Design the rear half of a child's two-stick remote. Datum: its seam plane, x right, y up the face, depths behind the seam.
- Front half: outline 86 x 57 mm, with a rebate 1.1 mm deep inside its rim. Its bosses for 1.7 mm screws stand at (±6.3, 18) and (±30.5, -19.8).
- Circuit board: back face at depth 4.6 mm, to be clamped. A beeper on it must be heard.
- Two AAA cells lie along x at y = -3 and 7.5, depth 13.5 mm, pips at opposite ends (pip 3.7 mm wide, 1.2 mm high). Spring contacts push in at both ends, with barbs 2.9 mm across, and reach in to x = ±21.5. Each left one has a tail 1.3 mm wide, which reaches up to a depth of 5.8 mm to take a lead. A reversed cell must not close the circuit.
- Door: two tabs 5 mm wide at x = ±12 on its upper edge, and one 1.7 mm screw at (0, -13.4) with a 3.6 mm washer on its thread.
- Side keys need openings 11.2 mm wide, from the seam to a depth of 4.2 mm, centred at (±21.4, 24.6) and turned 21°.
- On a table, the face tilts toward the user.
- 100,000 a year.

The cells are the deepest thing, so they shape the part: a shallow pan 11.5 mm deep, with a box for the cells standing out of it. The box is cut off on a plane at 22° to the seam, on which the remote rests with its face tilted.

I mould it in ABS with 1.5 mm walls, parted on the seam. A tongue 1 mm high enters the front's rebate. Four screw wells reach up behind the board and clamp it, and four slender posts support it between them.

Ribs 2.8 mm apart grip each contact's barbs and keep a 3.7 mm pip from crushing its spring. At each pip end, further ribs stand 1.2 mm prouder and 4.6 mm apart. A pip gets in, but a flat end stops 0.15 mm short of the spring, so a reversed cell closes no circuit. Crosses and bars in the bay's roof show which way the cells go. One straight slide forms both windows for the door's tabs, and three slots in the lower edge let the beeper out.

The model, in build123d:

```python
"""Remote back."""

import math
from build123d import *

DRAFT = 0.7  # degrees, on bosses, ribs and bores
PLAY = 0.1  # between moulded pieces that only locate each other
CASE = [(0, -19), (13.8, -16.7), (14.6, -17.7), (19, -17.9), (23, -23.8), (24.4, -24.4), (26.3, -26.7), (33, -28.6), (37.3, -25.7), (39.8, -21.3), (41.2, -14),
        (41.5, -6.6), (43, -5), (43, -2.8), (39.6, 6.5), (35.2, 16.4), (33.4, 16.8), (30.8, 21), (12, 28.2), (9.2, 22.8), (0, 22.8)]
CASE_CURVE = (7, 11)  # these points lie on the round of the grip
CASE_WALL = 1.5
TONGUE = 1.0
PAN, PAN_EDGE, REST_TILT = 11.5, 2.6, 22  # the back, which lies on the grips and the cell box
KEY_PLAY = 0.2
SHOULDER_AT = (21.4, 24.6)
SHOULDER_ANGLE = 21
SHOULDER_W = 10.8
SHOULDER_H = 3.8
SOUND_X, SOUND_W = (5.6, 8.8, 12.0), 1.6  # slots under the lower edge, beside the beeper
PCB_TOP, PCB_T = -3.4, 1.2
PCB = [(0, -14.4), (18, -14.4), (20.6, -15.8), (26.5, -23), (34, -23), (36, -19), (36, -3), (32, 12), (29.3, 17.9), (13, 24.1), (10.2, 20.9), (0, 20.9)]
CASE_SCREWS = [(hand * x, y) for x, y in ((6.3, 18.0), (30.5, -19.8)) for hand in (1, -1)]
PCB_POSTS = [(hand * x, y) for x, y in ((11, -12.4), (31.5, 3)) for hand in (1, -1)]
CASE_PILOT = 1.35
CASE_CLEAR = 2.0
CASE_WELL = 3.7
CASE_BOSS = 3.8
CASE_SEAT = PCB_TOP - PCB_T - 1.0
AAA_L = 44.3
AAA_Y = (-3.0, 7.5)
PLUS_END = (-1, 1)
BAY_HALF, BAY_Y, BAY_ROOF, ROOF_T, DOOR_T, DOOR_TABS, TAB_W = 25.7, (-8.4, 12.9), -8.2, 1.2, 1.5, (-12, 12), 5.0
DOOR_SCREW_Y = -13.4
DOOR_SCREW_L = 8.0
DOOR_SEAT = -14.4
WASHER_Z = -9.7
WASHER_ROOM = 4.0
TAIL_W = 1.3
TAIL_TOP = -5.8
STOP_GAP, STOP_T, STOP_END = 2.8, 1.2, -15.4  # ribs beside each leaf, closer than a cell's pip is wide
AAA_NUB = 1.2
AAA_SLACK = 0.35
SIGN_X, SIGN_L, SIGN_W, SIGN_DEEP = 16.0, 4.0, 0.9, 0.25  # a cross and a bar in the bay show which way each cell goes


def lean(height, draft=DRAFT):
    return abs(height) * math.tan(math.radians(draft))


def boss(x, y, tip, root, d, mode=Mode.ADD, draft=DRAFT):
    """An upright round of diameter d at the height tip, which widens by its draft toward the height root."""
    radii = (d / 2, d / 2 + lean(root - tip, draft))[::1 if tip < root else -1]
    with Locations((x, y, (tip + root) / 2)):
        Cone(*radii, abs(root - tip), mode=mode) if draft else Cylinder(d / 2, abs(root - tip), mode=mode)


def prism(*rings):
    """A solid through closed rings of points, ruled from each to the next."""
    return Solid.make_loft([Wire.make_polygon(ring) for ring in rings], ruled=True)


def rib(x0, x1, y0, y1, tip, root, mode=Mode.ADD, draft=DRAFT):
    """An upright block with that plan at the height tip, which widens by its draft toward the height root."""
    (x0, x1), (y0, y1), grow = sorted((x0, x1)), sorted((y0, y1)), lean(root - tip, draft)
    frame = Plane((x0, y1 if root > tip else y0, tip), x_dir=(1, 0, 0), z_dir=(0, -1 if root > tip else 1, 0))
    add(Solid.make_wedge(x1 - x0, abs(root - tip), y1 - y0, -grow, -grow, x1 - x0 + grow, y1 - y0 + grow, frame), mode=mode)


def block(x0, x1, y0, y1, z0, z1, mode=Mode.ADD):
    rib(x0, x1, y0, y1, z0, z1, mode, 0)


def lead_in(x, y, z, d, way, size=0.3):
    """A chamfer at the mouth of a bore that opens upward (way 1) or downward (-1)."""
    boss(x, y, z - way * size, z + way * 0.1, d, Mode.SUBTRACT, 45)


def both_halves(half):
    return [*half[1:-1], *([half[-1]] if half[-1][1] != half[-2][1] else []), *[(-x, y) for x, y in half[-2:0:-1]], *([half[0]] if half[0][1] != half[1][1] else [])]


def inset(points, by):
    """An anticlockwise outline with each side moved inward."""
    out = []
    for a, b, c in zip([points[-1], *points], points, [*points[1:], points[0]]):
        m, n = (Vector(p[1] - q[1], q[0] - p[0]).normalized() for p, q in ((a, b), (b, c)))
        out.append(tuple(Vector(b) + (m + n) * (by / (1 + m.dot(n))))[:2])
    return out


def layer(rings, curves=()):
    """A solid through outlines at their heights; the points between each pair of indices in curves make one spline."""
    wires = []
    for points, z in rings:
        points, edges, k = [Vector(x, y, z) for x, y in [*points, points[0]]], [], 0
        while k < len(points) - 1:
            to = dict(curves).get(k, k + 1)
            edges.append(Edge.make_line(points[k], points[to]) if to == k + 1 else Edge.make_spline(points[k:to + 1], parameters=list(range(to - k + 1))))
            k = to
        wires.append(Wire(edges))
    return Solid.make_loft(wires, ruled=True)


def case_layer(*steps):
    """The case's outline, inset by so much at each height."""
    outline, (a, b) = both_halves(CASE), CASE_CURVE
    last = 2 * (len(CASE) - 2)
    return layer([(inset(outline, by), z) for by, z in steps], [(a - 1, b - 1), (last - b, last - a)])


def shoulder_place(hand):
    """On a horn's edge, y outward."""
    return Location((hand * SHOULDER_AT[0], SHOULDER_AT[1], 0), -hand * SHOULDER_ANGLE)


HEEL_Y = min(y for x, y in inset(both_halves(CASE), PAN_EDGE))


def back_z(y):
    """The plane on which the remote lies."""
    return -PAN - (y - HEEL_Y) * math.tan(math.radians(REST_TILT))


def beyond_back(rise=0.0, y1=40):
    """All that lies behind that plane, raised by rise, as far up as y1."""
    ring = lambda x: [(x, -30, back_z(-30) + rise), (x, y1, back_z(y1) + rise), (x, y1, -50), (x, -30, -50)]
    return prism(ring(-50), ring(50))


def cell_bay(wall=0.0):
    """The room for two AAA cells; with wall, the plastic round it."""
    with BuildPart() as bay:
        rib(-BAY_HALF - wall, BAY_HALF + wall, BAY_Y[0] - wall, BAY_Y[1] + wall, BAY_ROOF + wall, -32, draft=0.5)
    return bay.part


def case_wells(wall=0.0):
    with BuildPart() as wells:
        for x, y in CASE_SCREWS:
            boss(x, y, CASE_SEAT + wall, -PAN - 0.5 + wall, CASE_WELL + 2 * wall)
    return wells.part


def shoulder_notches():
    half = SHOULDER_W / 2 + KEY_PLAY
    return [shoulder_place(hand) * Solid.make_box(2 * half, 4, SHOULDER_H + 3, Plane((-half, -2.2, -SHOULDER_H - 2 * KEY_PLAY))) for hand in (1, -1)]


def sound_slots():
    with BuildPart() as slots:
        for x in SOUND_X:
            rib(x - SOUND_W / 2, x + SOUND_W / 2, CASE[0][1] - 0.5, PCB[0][1], PCB_TOP - 0.6, TONGUE + 0.5, draft=1.5)
    return slots.part


TAB_Z = back_z(BAY_Y[1]) + DOOR_T


def tab_windows():
    return [Solid.make_box(TAB_W + 0.6, 6, 1.4, Plane((x - TAB_W / 2 - 0.3, BAY_Y[1] - 0.2, TAB_Z - PLAY))) for x in DOOR_TABS]


def back_room(wall):
    return case_layer((wall - 0.02, TONGUE + 1), (wall + 0.3, 2.3 + wall / 2 - PAN), (PAN_EDGE + wall * 0.45, wall - PAN))


with BuildPart() as box:
    rib(-BAY_HALF - CASE_WALL, BAY_HALF + CASE_WALL, BAY_Y[0] - CASE_WALL, BAY_Y[1] + CASE_WALL + 0.1, -30, 0.5 - PAN, draft=0.5)
    fillet(box.edges().filter_by(lambda e: abs(e.tangent_at(0).Z) > 0.9), 1.5)
    add([beyond_back(), beyond_back(DOOR_T, BAY_Y[1])], mode=Mode.SUBTRACT)
with BuildPart() as room:
    add(back_room(CASE_WALL))
    add([cell_bay(ROOF_T), case_wells(1.0)], mode=Mode.SUBTRACT)
    boss(0, DOOR_SCREW_Y, DOOR_SEAT + DOOR_SCREW_L + 1.4, -PAN, CASE_BOSS, Mode.SUBTRACT)
    rib(-WASHER_ROOM / 2 - 1, WASHER_ROOM / 2 + 1, CASE[0][1], BAY_Y[0] - 0.5, WASHER_Z + 1, -PAN, Mode.SUBTRACT)
    for x, y in CASE_SCREWS[:2]:  # these wells are tied to the wall
        rib(x - 2.5, x + 2.5, y, y + 4.2, CASE_SEAT + 0.8, -PAN, Mode.SUBTRACT)
    for x, y in PCB_POSTS:
        boss(x, y, PCB_TOP - PCB_T, -PAN, 2.0, Mode.SUBTRACT)
with BuildPart() as back:
    add([case_layer((0, 0), (0.3, 2.3 - PAN), (PAN_EDGE, -PAN)), case_layer((0.85, -0.5), (0.9, TONGUE)), box.part])
    add([room.part, cell_bay(), case_wells(), *shoulder_notches(), sound_slots(), *tab_windows()], mode=Mode.SUBTRACT)
    for plus, y in zip(PLUS_END, AAA_Y):
        stop, near = AAA_L / 2 + AAA_SLACK + 0.05, STOP_GAP / 2
        for way in (1, -1):
            for hand in (1, -1):  # these grip the contact's barbs, and spare its leaf from a knock or a reversed cell's pip
                rib(hand * stop, hand * (BAY_HALF + 0.5), y + way * near, y + way * (near + STOP_T), STOP_END, BAY_ROOF + 0.3)
            rib(plus * (stop - AAA_NUB), plus * (stop + 0.5), y + way * (near + 0.9), y + way * (near + 0.9 + STOP_T), STOP_END + 0.3, BAY_ROOF + 0.3)  # a flat end can't reach the plus leaf
        with BuildSketch(Plane.XY.offset(BAY_ROOF)):
            with Locations((SIGN_X, y), (-SIGN_X, y)):
                Rectangle(SIGN_W, SIGN_L)
            with Locations((plus * SIGN_X, y)):
                Rectangle(SIGN_L, SIGN_W)
        extrude(amount=SIGN_DEEP, mode=Mode.SUBTRACT)
        block(0.9 - BAY_HALF, 0.02 - BAY_HALF, y - TAIL_W / 2 - 0.2, y + TAIL_W / 2 + 0.2, BAY_ROOF - 0.5, TAIL_TOP, Mode.SUBTRACT)  # for the left contact's tail
    for x, y in CASE_SCREWS:
        boss(x, y, CASE_SEAT - 0.5, PCB_TOP, CASE_CLEAR, Mode.SUBTRACT, 0)
    boss(0, DOOR_SCREW_Y, WASHER_Z, -PAN - 0.1, WASHER_ROOM, Mode.SUBTRACT)
    boss(0, DOOR_SCREW_Y, DOOR_SEAT + DOOR_SCREW_L + 0.4, WASHER_Z, CASE_PILOT, Mode.SUBTRACT, 0)
    lead_in(0, DOOR_SCREW_Y, WASHER_Z, CASE_PILOT, -1, 0.2)

result = back.part
```
